Oil enters our robot arm here. The block bolts to the end face of a manifold and holds two safety valves. Datum: the middle of that face at the manifold's foot, y across, z up, x into the manifold.

- Manifold: 7 mm galleries at z = 13.5, pressure at y = 34, return at y = −34. Four M4 threads at y = ±19, z = 9 and 23.5. Two 4 mm dowel holes at y = ±43, z = 26.
- Valve heads stand up to 12 mm out of that face round y = 0, up to 15 mm wide.
- Sequence valve, M16 × 1.5: supply at its nose, pressure gallery at its waist, drain by its thread. Lands 11 and 9 mm, starting 16 and 34 mm deep.
- Return relief valve, M16 × 1.5: return at its nose, drain by its thread. Land 11 mm, 16 mm deep.
- Hose fittings: supply M12 × 1.5, return M16 × 1.5, drain M12 × 1.5.
- Supply 210 bar, 20 L/min. The pedestal lies at y = 64. The manifold stands on a drum 159 mm across, whose axis runs along y at x = 44, z = −76.5.

Twelve a year.

Every passage is a straight drilling, so the block is milled and drilled from 7075, 52 × 104 × 52 mm. Its half width of 52 mm stays 12 mm off the pedestal. Its underside, at z = −9, clears the drum by 1 mm.

Both valves drop in from the top, 22 mm out from the joint, each over its own gallery. That lets short drillings do the work. The supply enters at z = 0 under the sequence valve's nose, the return passes at gallery height under the relief valve, and one 6 mm cross drilling at z = 31 collects both drains. A single plug closes it.

A notch 14 mm deep and 20 mm wide clears the manifold's valve heads. O-rings seal the two galleries. At 210 bar the pressure ring's 11 mm seat pushes with 2.0 kN, while four long M4 screws at 700 MPa clamp with about 25 kN. Two dowels locate the block.

The part in FreeCAD (millimetres):

```python
"""Inlet block."""

import math
import FreeCAD as App
import Part
from FreeCAD import Vector

CLEARANCE = {2.5: 2.7, 3: 3.4, 4: 4.5, 5: 5.5, 6: 6.6, 8: 9.0, 10: 11.0}
COUNTERBORE = {3: 6.0, 4: 8.0, 5: 9.5, 6: 11.0}
DRILL_POINT, LEAD_IN = 140, 60  # included angles
DOWEL_GRIP = 0.02
O_RING_SQUEEZE = 0.75
PORT_THREAD, PORT_DEPTH = (12, 1.5), 14.25  # ISO 9974, for a stud of 12 with a face seal
RETURN_THREAD = (16, 1.5)  # the same, for the return's coupler
SMALL_THREAD = (8, 1)  # gallery plugs and the wrist's hoses
FEED_DEPTH = 7.5  # sensors, and plugs of the feed drillings
GALLERY = 7


class Cartridge:
    """A screw-in valve and its stepped cavity."""

    def __init__(self, thread, lands, thread_depth=8, land=5):
        self.thread = thread
        self.lands = lands  # diameter of each reamed land, and the depth at which it begins
        self.thread_depth = thread_depth
        self.land = land  # length of a land


VALVE_FOOT = 88
BASE_GALLERIES = 68  # their spacing
BASE_TANK = -1  # the side of the return
BASE_LEVEL = 13.5  # height of the galleries
BLOCK_CORNER = 6.5
INLET, INLET_TOP, INLET_NOTCH = (52, 104, 52), 43, (14, 20)  # the notch clears the base block's cartridges
INLET_VALVES_AT, INLET_LEVELS, INLET_WAY, INLET_RING = 22, (0, 31), 6, (8, 1.5)  # from the joint; height of the supply and of the drain
INLET_SCREWS, INLET_SCREWS_LEVEL, INLET_SCREW = (38, 14.5), 16.25, (4, 55, 47.5)  # thread, length, grip
INLET_DOWELS, INLET_DOWEL = (43, 26), (4, 10, 5)
SEQUENCE_VALVE = Cartridge((16, 1.5), ((11, 16), (9, 34)))
RETURN_RELIEF = Cartridge((16, 1.5), ((11, 16),))


def tan(degrees):
    return math.tan(math.radians(degrees))


def drilled(d, depth):
    return (("drill", d, depth),)


def spotfaced(d, depth):
    return (("flat", d, depth),)


def tapped(thread, depth):
    d, pitch = thread
    return ("drill", round((d - pitch) * 20) / 20, depth + 2 * pitch), ("tap", d, depth)


def reamed(d, depth):
    return ("drill", round(d - 0.2, 1), depth + 1), ("ream", d, depth)


def led_in(d, depth):
    """The cone that takes an O-ring into a bore of d."""
    return (("lead", d + 1, depth),)


def ring_seat(size):
    bore, cord = size
    return spotfaced(bore + 2 * cord, O_RING_SQUEEZE * cord)


def hole_point(kind, d):
    return d / 2 / tan({"drill": DRILL_POINT, "lead": LEAD_IN}[kind] / 2) if kind in ("drill", "lead") else 0


def counterbored(thread, seat, depth):
    return spotfaced(COUNTERBORE[thread], seat) + drilled(CLEARANCE[thread], depth)


def hole_room(steps):
    """A hole down -z, of steps such as tapped() and counterbored() give."""
    pieces = []
    for kind, d, depth in steps:
        pieces.append(Part.makeCylinder(d / 2, depth, Vector(0, 0, -depth)))
        point = hole_point(kind, d)
        if point:
            pieces.append(Part.makeCone(0, d / 2, point, Vector(0, 0, -depth - point)))
    room = pieces[0]
    for piece in pieces[1:]:
        room = room.fuse(piece)
    return room.removeSplitter()


UP = (0, 0, 1)


def facing(at, way):
    """The place of a hole's mouth, whose z points out of the metal."""
    # the turn about the hole's own axis keeps the seams off the points where equal bores touch
    turn = App.Rotation(Vector(*UP), Vector(*way)) * App.Rotation(Vector(*UP), 120)
    return App.Placement(Vector(*at), turn)


MOUTHS = {"supply": (PORT_THREAD, PORT_DEPTH), "return": (RETURN_THREAD, PORT_DEPTH), "nipple": (PORT_THREAD, PORT_DEPTH),
          "gallery plug": (SMALL_THREAD, FEED_DEPTH)}


def passage(closed_by, at, way, depth, d):
    """A tapped mouth, and behind it a drilling of d."""
    (_, tap_drill, least), thread = tapped(*MOUTHS[closed_by])
    return closed_by, facing(at, way), drilled(tap_drill, least) + drilled(d, depth) + (thread,)


def cavity(cartridge):
    """Each land is narrower than the one before, so no O-ring is pushed across a thread or a cross hole."""
    (_, tap_drill, least), thread = tapped(cartridge.thread, cartridge.thread_depth)
    (first, _), starts = cartridge.lands[0], [start for _, start in cartridge.lands]
    steps = drilled(tap_drill, starts[0]) if starts[0] < 2 * least else drilled(tap_drill, least) + drilled(first + 1, starts[0])
    for (d, start), end in zip(cartridge.lands, [*(start - 1 for start in starts[1:]), starts[-1] + cartridge.land + 0.5]):
        steps += led_in(d, start) + reamed(d, end)
    return steps + (thread,)


def inlet_screw_places(x):
    return [facing((x, y * INLET_SCREWS[0] / 2, INLET_SCREWS_LEVEL + z * INLET_SCREWS[1] / 2), (-1, 0, 0)) for y in (-1, 1) for z in (-1, 1)]


def inlet_dowel_places(way):
    return [facing((-VALVE_FOOT / 2, side * INLET_DOWELS[0], INLET_DOWELS[1]), (way, 0, 0)) for side in (-1, 1)]


def inlet_passages():
    """The supply reaches the nose of the sequence valve, whose waist feeds the pressure gallery. Under its setting it shuts the supply off and
    vents that gallery to the drain, at its thread's end. The return passes under the nose of a relief valve, which also opens to the drain."""
    joint, y, z, (supply, drain), side = -VALVE_FOOT / 2, BASE_GALLERIES / 2, BASE_LEVEL, INLET_LEVELS, -BASE_TANK
    x, end, half, out = joint - INLET_VALVES_AT, joint - INLET[0], INLET[1] / 2, (-1, 0, 0)
    (thread, _, grip), (dowel, length, proud) = INLET_SCREW, INLET_DOWEL
    return [*(("screw", place, counterbored(thread, INLET[0] - grip, INLET[0] + 1)) for place in inlet_screw_places(end)),
            *(("dowel", place, reamed(dowel - DOWEL_GRIP, length - proud + 0.5)) for place in inlet_dowel_places(1)),
            ("ring", facing((joint, side * y, z), (1, 0, 0)), ring_seat(INLET_RING) + drilled(GALLERY, INLET_VALVES_AT)),
            ("ring", facing((joint, -side * y, z), (1, 0, 0)), ring_seat(INLET_RING)),
            ("sequence valve", facing((x, side * y, INLET_TOP), UP), cavity(SEQUENCE_VALVE) + drilled(GALLERY, INLET_TOP - supply)),
            ("return relief valve", facing((x, -side * y, INLET_TOP), UP), cavity(RETURN_RELIEF) + drilled(GALLERY, INLET_TOP - z)),
            passage("supply", (end, side * y, supply), out, x - end + 1, INLET_WAY),
            passage("return", (end, -side * y, z), out, INLET[0] + 1, GALLERY),  # right through to the joint
            passage("nipple", (end, 0, drain), out, x - end + 1, INLET_WAY),
            passage("gallery plug", (x, -side * half, drain), (0, -side, 0), half + y, INLET_WAY)]


def make_inlet_block():
    """It takes the power unit's three hoses: supply, return and drain.
    The origin lies 44 mm inside the manifold, so the joint is at x = -44; y and z are the brief's."""
    joint, bottom = -VALVE_FOOT / 2, INLET_TOP - INLET[2]
    piece = Part.makeBox(*INLET, Vector(joint - INLET[0], -INLET[1] / 2, bottom))
    notch = Part.makeBox(2 * INLET_NOTCH[0], INLET_NOTCH[1], INLET[2], Vector(joint - INLET_NOTCH[0], -INLET_NOTCH[1] / 2, bottom))
    upright = [e for e in notch.Edges if e.BoundBox.ZLength > INLET[2] / 2]
    piece = piece.cut(notch.makeFillet(BLOCK_CORNER, upright))
    for _, mouth, steps in inlet_passages():
        piece = piece.cut(hole_room(steps).transformed(mouth.toMatrix()))
    return piece


result = make_inlet_block()
Part.show(result)
```
